- Job: close the back and top of a racing drone's camera cradle, and shelter the video aerial. 25,000 a year.
- Datum: lens axis at the cradle's front face; x across, y up, depth measured backward.
- Cradle: cheeks 16.2 apart, shelf at y = -7.2, front wall to depth 1.0. One barb on each cheek, with its face at depth 8.65, reaches in 0.45 between y = -2.7 and 1.4. The top is open.
- Transmitter can: 10 x 10, centred at x = 2, y = 0, rear face at depth 6.2; its board, 14 high, ends at depth 5.2. Camera and transmitter together give off up to 1.4 W. Foam 2 mm thick, squeezed by 30%, goes between can and cover.
- Wires to pass: a 1.8 mm lead near (-4.8, -0.6), and two 0.6 mm wires near (-1.1, 5.9), one being the aerial, the other arriving from above.
- The frame's nose edge, x ±5, lies at depth 10.2, y = 7.8. It may take a blow on the lens.
- The battery holder's stop, x ±6, stands behind the back plate. Its top front edge lies at depth 9.05, y = -2.0; below that it leans away from the cover.

The cover has to snap in and pass on a knock, so it is moulded in PA6 with 1 mm walls, thinned to 0.7 at the two grooves in the hood's front. The two-plate mould needs no slides.

The back plate is 16.1 wide, with its inner face at depth 7.6. That leaves 1.4 mm for the foam, which pushes the plate against the barbs. A lid runs forward over the camera to depth 1.1.

As the cradle is open at the top, the cover could slide up and out. A rib 9 wide and 2.2 long hooks under the can and stops it.

The hood rises 3.2 above the lid and reaches depth 10.0. Its recess, open to the rear, takes the aerial, and a notch in its top lets the other wire in. A rib inside it meets the frame's nose after 0.2 mm. That alone doesn't spare the barbs: the nose lies 7.8 above the lens axis and the barbs' middle 0.65 below it, so of a blow on the axis they take 7.8 / 8.45 = 92%. Once the plate has bowed back 0.45 mm between them, the battery holder's stop backs it, though over half of the stop's edge faces the upper vent. How the load then divides depends on how far plate, barbs and stop give, so blows on the lens of a built craft have to show whether the barbs hold.

Two slots 7 x 1.2 vent the can. The hole for the lead stays inboard of the edge that the barb holds.

The model, in CadQuery:

```python
"""Camera cover. Back plate, lid and the hood that shields the aerial. z points forward along the lens, so a depth is -z."""

import cadquery as cq

DRAFT = 1
SLIDE_DRAFT = 0.6
INSIDE_R = 0.4
CRADLE_TOP = 8.1
CRADLE_SHELF = -7.2
CRADLE_WALL = 1
COVER_AT, COVER_T, COVER_W = 7.6, 1, 16.1
HOOD_X, HOOD_H, HOOD_DEPTH = (-COVER_W / 2, 4), 3.2, 2.4
HOOD_GROOVES, GROOVE_W, GROOVE_DEPTH = (-5.8, 1.7), 2.2, 0.3
HOOD_RIB_X, WIRE_X, WIRE_NOTCH = -3.5, -0.5, 1.2  # the rib bears on the frame's nose; the video wire comes in at the top
SHIELD_X = 2
SHIELD_W = 10
KEY_W, KEY_H = 9, 2.2  # the cover's rib under the can
VENT_YS, VENT_L, VENT_W = (-1.6, -3.8), 7, 1.2
LEAD_AT, LEAD_HOLE, AERIAL_AT, AERIAL_HOLE = (-4.8, -0.6), (3.6, 2.2), (-1.1, 5.9), (2.8, 1.6)

back, top, bottom = -COVER_AT - COVER_T, CRADLE_TOP, CRADLE_SHELF + 0.1
hood_w, hood_x = HOOD_X[1] - HOOD_X[0], sum(HOOD_X) / 2
back_plane = cq.Workplane("XY", origin=(0, 0, back))
front_plane = cq.Workplane("XY", origin=(0, 0, -COVER_AT))

cover = (
    back_plane.moveTo(0, (top + bottom) / 2)
    .rect(COVER_W, top - bottom)
    .moveTo(*LEAD_AT)  # way for the camera lead, inboard of the edge that the barb holds
    .slot2D(*LEAD_HOLE)
    .pushPoints([(SHIELD_X, y) for y in VENT_YS])  # vents over the transmitter's can
    .slot2D(VENT_L, VENT_W)
    .extrude(COVER_T)
)
lid = (
    front_plane.moveTo(0, top - COVER_T / 2)
    .rect(COVER_W, COVER_T)
    .extrude(COVER_AT - CRADLE_WALL - 0.1, taper=SLIDE_DRAFT)
)
cover = (
    cover.union(lid)
    .edges("|X")
    .edges(cq.selectors.NearestToPointSelector((0, top - COVER_T, -COVER_AT)))
    .fillet(INSIDE_R)
)

# this rib keeps the cover from sliding up out of the cradle
key = (
    front_plane.moveTo(SHIELD_X, -SHIELD_W / 2 - 0.2 - COVER_T / 2)
    .rect(KEY_W, COVER_T)
    .extrude(KEY_H, taper=2 * DRAFT)
)
hood_l = 2 * HOOD_H + 1
hood = (
    front_plane.moveTo(hood_x, top + HOOD_H - hood_l / 2)
    .rect(hood_w, hood_l)
    .extrude(-HOOD_DEPTH)
    .edges("|Z and >Y")
    .fillet(0.6)
)
cover = cover.union(key).union(hood)

# recess for the whip
recess = (
    back_plane.moveTo(hood_x, top + HOOD_H - hood_l / 2)
    .rect(hood_w - 2 * COVER_T, hood_l - 2 * COVER_T)
    .extrude(-HOOD_DEPTH)
    .edges("|Z")
    .fillet(0.4)
)
rib = back_plane.moveTo(HOOD_RIB_X, top - HOOD_H).rect(COVER_T, 2 * HOOD_H).extrude(-HOOD_DEPTH)
notch = back_plane.moveTo(WIRE_X, top + HOOD_H).rect(WIRE_NOTCH, 3 * COVER_T).extrude(-HOOD_DEPTH)
cover = cover.cut(recess.cut(rib).union(notch))

grooves = (
    front_plane.pushPoints([(x, top + HOOD_H) for x in HOOD_GROOVES])
    .box(GROOVE_W, 2 * HOOD_H, 2 * GROOVE_DEPTH)
)
aerial_hole = back_plane.moveTo(*AERIAL_AT).slot2D(*AERIAL_HOLE).extrude(COVER_T)

result = cover.cut(grooves).cut(aerial_hole)
```
